Ten trays slide into a vacuum oven on rails along both side walls. On each wall, one upright carries the rear ends of the rails and stops the trays.

- Datum: the plane where the trays' rear edges must stop. The chamber's back wall is 11 mm behind it.
- The side wall is 3 mm stainless 304, flat over a height of 295 mm between rounded corners.
- Eleven rails of stainless 304 end 4 mm in front of the datum. Their upright legs, 10 mm high, stand 1.5 mm off the wall. They lie between 42.5 and 294.5 mm above the flat's lower end.
- The trays' sides run 4 mm from the wall.
- Load: 300 N of product, 30 N on each tray, and 4 kg of trays, shared by four uprights, or 85 N each. Trays are pushed home by hand with about 10 N.
- Vacuum, 200 °C, water and ethanol vapour, alcohol wiping. No pockets that trap air.
- 2,000 a year.

One folded angle does both jobs, so the trays need no separate stop. Its 30 mm leg lies on the wall and gives each rail 24.5 mm of overlap for its welds. Its 12 mm leg turns inward at the datum. The trays run 4 mm from the wall, so this leg stands 8 mm behind their edges.

The angle is 294 mm long, just under the flat of the wall, and reaches the top edge of the highest rail. The wall backs it all the way, so 1.5 mm sheet is enough for 85 N.

Vapour and alcohol rule out coated steel. Stainless 304 also welds directly to the wall and rails, and is passivated with them. The upright is only tacked to the wall, so air between the two can be pumped out.

It is laser cut and bent once. With no holes, the same piece turned end for end fits the opposite wall.

The model, in FreeCAD:

```python
"""Rear upright, as it stands on the left wall seen from the door.

x runs along the wall toward the door, y inward from the wall, z up from the upright's mid-length.
The datum, where the trays stop, is the plane x = 1.5.
"""

import math

import FreeCAD as App
import Part
from FreeCAD import Vector

UPRIGHT_W = 30
UPRIGHT_L = 294
UPRIGHT_T = 1.5
STOP_LEG = 12  # it stops the trays


def angle(leg_x, leg_y, t, r=None):
    """An L with its outer corner at the origin; inside radius r, or one thickness."""
    r = r or t
    c = r + t  # outside radius, and the centre of both arcs in x and y
    outer = c - c * math.cos(math.pi / 4)
    inner = c - r * math.cos(math.pi / 4)
    edges = [
        Part.Arc(Vector(0, c, 0), Vector(outer, outer, 0), Vector(c, 0, 0)).toShape(),
        Part.makeLine(Vector(c, 0, 0), Vector(leg_x, 0, 0)),
        Part.makeLine(Vector(leg_x, 0, 0), Vector(leg_x, t, 0)),
        Part.makeLine(Vector(leg_x, t, 0), Vector(c, t, 0)),
        Part.Arc(Vector(c, t, 0), Vector(inner, inner, 0), Vector(t, c, 0)).toShape(),
        Part.makeLine(Vector(t, c, 0), Vector(t, leg_y, 0)),
        Part.makeLine(Vector(t, leg_y, 0), Vector(0, leg_y, 0)),
        Part.makeLine(Vector(0, leg_y, 0), Vector(0, c, 0)),
    ]
    return Part.Face(Part.Wire(edges))


section = angle(UPRIGHT_W, STOP_LEG, UPRIGHT_T)
upright = section.translated(Vector(0, 0, -UPRIGHT_L / 2)).extrude(Vector(0, 0, UPRIGHT_L))

result = upright
Part.show(result)
```
